- The dark face of a toy robot's helmet. An infrared receiver behind it, 30.6 mm up, must see a handset through it.
- Datum: neck axis and the head's underside; distances forward from the axis.
- Helmet: a recess about 53 mm wide, heights 6.4 to 43.2, with a flat bulkhead 15.6 forward. The bulkhead has 4.8 mm holes on the centreline at heights 23.4 and 37.6.
- A circuit board's front face lies 12.6 forward, against 7 mm bosses that stand round those holes on the bulkhead's back; 2.2 × 6.5 mm tapping screws come through it at those holes.
- Eyes: rims 19.8 mm across at the back, fitted from behind; centres 14.4 either side, 26.6 forward, 25 up, turned 18° outward.
- Microphone: in an 8 mm soft boot, 3.9 long, height 15.2.
- Load: up to 67 N pull. Yearly need: 60,000.

The pane must look dark yet pass infrared, and take a child's pull. Tinted polycarbonate does both. It is moulded 1.6 mm thick and lies 0.25 mm below the helmet's surface, so its edge doesn't stand proud.

The eye holes are cones that widen inward. The rims enter from behind and can't be pulled out at the front.

Two posts pass through the bulkhead and meet the board. Each screw bites about 5.5 mm. Their pilots are 1.95 mm, wide for a 2.2 mm screw, because polycarbonate cracks more readily than ABS when a thread strains it. Two feet at the sides stand on the bulkhead, so the pane doesn't rock about the central posts.

A pull midway between the screws gives each half of the 67 N. A pull at an eye is worse: it is 14.4 mm off their line, and the pane levers on the far foot, 26 mm out. The screws then carry 67 × (1 + 14.4 / 26) = 104 N, nearly all of it on the lower one. Behind its point that screw has 3.7 mm of full thread, which would shear π × 2.2 × 3.7 = 26 mm² of polycarbonate. Counting only a third of that, for the shallow bite, the stress is 12 MPa against about 35 at yield, so the thread holds.

A 7.8 mm pocket grips the microphone's boot, and a 2.4 mm hole lets sound in.

The model, in CadQuery:

```python
"""Visor. It faces -y; the neck axis is at x = y = 0, and the head's underside at z = 160.6."""

import math
import cadquery as cq

DRAFT, FINE_DRAFT = 0.7, 0.55  # degrees: on walls, posts and the boot's pocket; in the screws' pilots
GAP = 0.1  # between pieces that lie still
RUN = 0.2  # the pocket is this much narrower than the microphone's boot
PAST = 1.5  # a shell's room is drawn this far past its seam
POST_D = 4.4
HELMET = [(160.2, -21, 21, -17, 17, 2.7), (161.6, -26, 26, -22.4, 22.5, (2.5, 2.9)), (166, -28.6, 28.6, -25.4, 26, (2.4, 2.9)),
          (176, -31.5, 31.5, -28.2, 30.3, (2.3, 2.8)), (187, -33.2, 33.2, -29, 33, (2.3, 2.8)), (197, -32.4, 32.4, -27.6, 32.8, (2.3, 2.8)),
          (205, -29.2, 29.2, -24.2, 29.8, (2.3, 2.8)), (211, -23.6, 23.6, -18.4, 24.4, (2.3, 2.7)), (214.6, -15, 15, -11.4, 15.6, 2.3), (216, -4, 4, -3, 4, 2)]
VISOR = [(14, 167, 40), (25.2, 168.6, 10), (27.2, 186, 40), (24.6, 198.6, 12), (13.2, 203.8), (10.6, 201.4)]
VISOR_SUNK, VISOR_T = 0.25, 1.6
BULKHEAD_Y = -15.6
EYE_BOARD_Y = -12.6
EYE_X = 14.4
EYE_Y = -26.6
EYE_Z = 185.6
EYE_TURN = 18
EYE_D = 18
MIC_Z = 175.8
MIC_Y = -25.6
BOOT_D = 8
VISOR_POSTS = [(0, 184), (0, 198.2)]
VISOR_PILOT_D = 1.95  # polycarbonate takes a wider pilot than ABS


def slope(degrees):
    return math.tan(math.radians(degrees))


def both_sides(half):
    """The points of a half outline, and their mirror image."""
    return [*half, *[(-p[0], *p[1:]) for p in reversed(half) if p[0]]]


def outline(points, y, inset=0.0):
    """The wire of a counterclockwise polygon. A point's third number rounds its corner; an inset moves every edge inward."""
    corners = [cq.Vector(p[0], p[1], 0) for p in points]
    arcs = []
    for before, here, after, p in zip(corners[-1:] + corners[:-1], corners, corners[1:] + corners[:1], points):
        u, v = (here - before).normalized(), (after - here).normalized()
        here = here + cq.Vector(-u.y - v.y, u.x + v.x, 0) * (inset / (1 + u.dot(v)))
        if len(p) > 2:
            turn = math.atan2(u.cross(v).z, u.dot(v))
            radius = p[2] - inset
            run, rise = radius * math.tan(turn / 2), radius * (1 / math.cos(turn / 2) - 1)
            arcs.append([here - u * run, here + (v - u).normalized() * rise, here + v * run])
        else:
            arcs.append([here])
    path = cq.Workplane("XZ", origin=(0, y, 0)).moveTo(arcs[-1][-1].x, arcs[-1][-1].y)
    for arc in arcs:
        path = path.lineTo(arc[0].x, arc[0].y)
        if len(arc) > 1:
            path = path.threePointArc((arc[1].x, arc[1].y), (arc[2].x, arc[2].y))
    return path.close().val()


def rod(d, at, start, end, draft=0.0, lead=0.0):
    """A round pin or hole toward -y, d across at its start. A lead chamfers the start of a pin, or, if negative, flares a hole."""
    length = start - end
    mouth = [(0, d / 2 - lead), (-abs(lead), d / 2)] if lead else [(0, d / 2)]
    return (
        cq.Workplane("YZ", origin=(at[0], start, at[1]))
        .polyline([(0, 0), *mouth, (-length, d / 2 - length * slope(draft)), (-length, 0)])
        .close()
        .revolve(360, (0, 0, 0), (1, 0, 0))
    )


def post(at, tip, base):
    return rod(POST_D, at, tip, base, -DRAFT, 0.3)


def pilot(at, mouth, floor, d):
    return rod(d, at, mouth, floor, FINE_DRAFT, -0.25)


def half_section(height, u0, u1, seam, crown, power, lean):
    """Half an outline from u0 to u1 along the seam, bulging to crown. Power 2 is an ellipse, 6 nearly square."""
    middle, half, high = (u0 + u1) / 2, (u1 - u0) / 2, crown - seam
    lean = min(lean * abs(high), 0.6 * half)
    turns = [k * math.pi / 200 for k in range(201)]
    rise = [abs(math.sin(t)) ** (2 / power) if 0 < k < 200 else 0 for k, t in enumerate(turns)]
    fine = [cq.Vector(middle + (half - lean * r) * math.copysign(abs(math.cos(t)) ** (2 / power), math.cos(t)), seam + high * r, height)
            for t, r in zip(turns, rise)]
    run = [0]
    for a, b in zip(fine, fine[1:]):
        run.append(run[-1] + (b - a).Length)
    count = 16
    points = [fine[0]]
    for k in range(1, count):
        s = run[-1] * k / count
        i = max(j for j, r in enumerate(run) if r <= s)
        points.append(fine[i] + (fine[i + 1] - fine[i]) * ((s - run[i]) / (run[i + 1] - run[i])))
    points.append(fine[-1])
    ways = [cq.Vector(-lean, way * high, 0).normalized() * (run[-1] / count) for way in (1, -1)]
    bulge = cq.Edge.makeSpline(points, tangents=ways, parameters=list(range(count + 1)), scale=False)
    return cq.Wire.assembleEdges([bulge, cq.Edge.makeLine(fine[-1], fine[0])])


def even(rows, count=16):
    """Rows at even steps, on curves that pass through the given ones and never overshoot them."""
    steps = [math.hypot(b[0] - a[0], max(abs(v - u) for u, v in zip(a[1:4], b[1:4]))) for a, b in zip(rows, rows[1:])]
    rates = [[(v - u) / h for u, v in zip(a, b)] for a, b, h in zip(rows, rows[1:], steps)]
    slopes = [rates[0], *([2 * p * q / (p + q) if p * q > 0 else 0 for p, q in zip(a, b)] for a, b in zip(rates, rates[1:])), rates[-1]]
    out = []
    for i in range(count):
        s, k = i * sum(steps) / (count - 1), 0
        while k < len(steps) - 1 and s > steps[k]:
            s, k = s - steps[k], k + 1
        t, h = s / steps[k], steps[k]
        out.append([(1 + 2 * t) * (1 - t) ** 2 * a + t * (1 - t) ** 2 * h * p + t * t * (3 - 2 * t) * b + t * t * (t - 1) * h * q
                    for a, b, p, q in zip(rows[k], rows[k + 1], slopes[k], slopes[k + 1])])
    return out


def skin(rows, inset):
    """The front half of a lofted body, inset from its surface. It reaches past the seam at y = 0."""
    rows = even([(r[0], r[1], r[2], abs(r[3]), r[5][1] if isinstance(r[5], tuple) else r[5]) for r in rows])
    sections = []
    for k, (height, u0, u1, crown, power) in enumerate(rows):
        a, b = rows[max(k - 1, 0)], rows[min(k + 1, len(rows) - 1)]
        grows = [sign * (b[i] - a[i]) / (b[0] - a[0]) for i, sign in ((1, -1), (2, 1), (3, 1))]
        mean = sum(grows) / 3
        lift = inset * mean / math.hypot(1, mean)
        less = [inset * min(math.hypot(1, g) - g * mean / math.hypot(1, mean), 1.5) for g in grows]
        lean = slope(1.2) * min(math.hypot(1, grows[1]), 3)
        sections.append(half_section(height + lift, u0 + less[0], u1 - less[1], PAST, -max(crown - less[2], 0.3), power, lean))
    return cq.Workplane(obj=cq.Solid.makeLoft(sections))


def eye_hole(s):
    """A cone that opens inward, so that the rim seats from behind."""
    return (
        cq.Workplane("XY", origin=(s * EYE_X, EYE_Y, EYE_Z))
        .transformed(rotate=(0, 0, s * EYE_TURN))
        .polyline([(0, -2), (EYE_D / 2 - 1.1, -2), (EYE_D / 2 + 1.7, 5), (0, 5)])
        .close()
        .revolve(360, (0, 0, 0), (0, 1, 0))
    )


def make_visor():
    visor = skin(HELMET, VISOR_SUNK).cut(skin(HELMET, VISOR_SUNK + VISOR_T))
    room = skin(HELMET, VISOR_SUNK + VISOR_T / 2)  # trims posts and ribs where they run into the wall

    # they stand on the bulkhead
    length = BULKHEAD_Y + 30
    flare = 2 * length * slope(DRAFT)
    feet = (
        cq.Workplane("XZ", origin=(0, BULKHEAD_Y, 0))
        .center(VISOR[2][0], EYE_Z - 1.6)
        .rect(3.6, 4)
        .workplane(offset=length)
        .rect(3.6 + flare, 4 + flare)
        .loft(ruled=True)
        .mirror("YZ", union=True)
    )
    visor = visor.union(room.intersect(feet))

    edge = cq.Solid.makeLoft(
        [
            outline(both_sides(VISOR), BULKHEAD_Y, GAP),
            outline(both_sides(VISOR), -40, GAP + (BULKHEAD_Y + 40) * slope(DRAFT)),
        ],
        True,
    )
    visor = visor.intersect(cq.Workplane(obj=edge))

    posts = rod(BOOT_D + 2.2, (0, MIC_Z), MIC_Y + 4.4, -40, -DRAFT)  # for the microphone
    for at in VISOR_POSTS:
        posts = posts.union(post(at, EYE_BOARD_Y, -40))
    visor = visor.union(room.intersect(posts))

    for s in (1, -1):
        visor = visor.cut(eye_hole(s))
    visor = visor.cut(rod(BOOT_D - RUN, (0, MIC_Z), MIC_Y + 4.4, MIC_Y, DRAFT, -0.3))
    visor = visor.cut(rod(2.4, (0, MIC_Z), MIC_Y, -40))
    for at in VISOR_POSTS:
        visor = visor.cut(pilot(at, EYE_BOARD_Y, -24.6, VISOR_PILOT_D))
    return visor


result = make_visor()
```
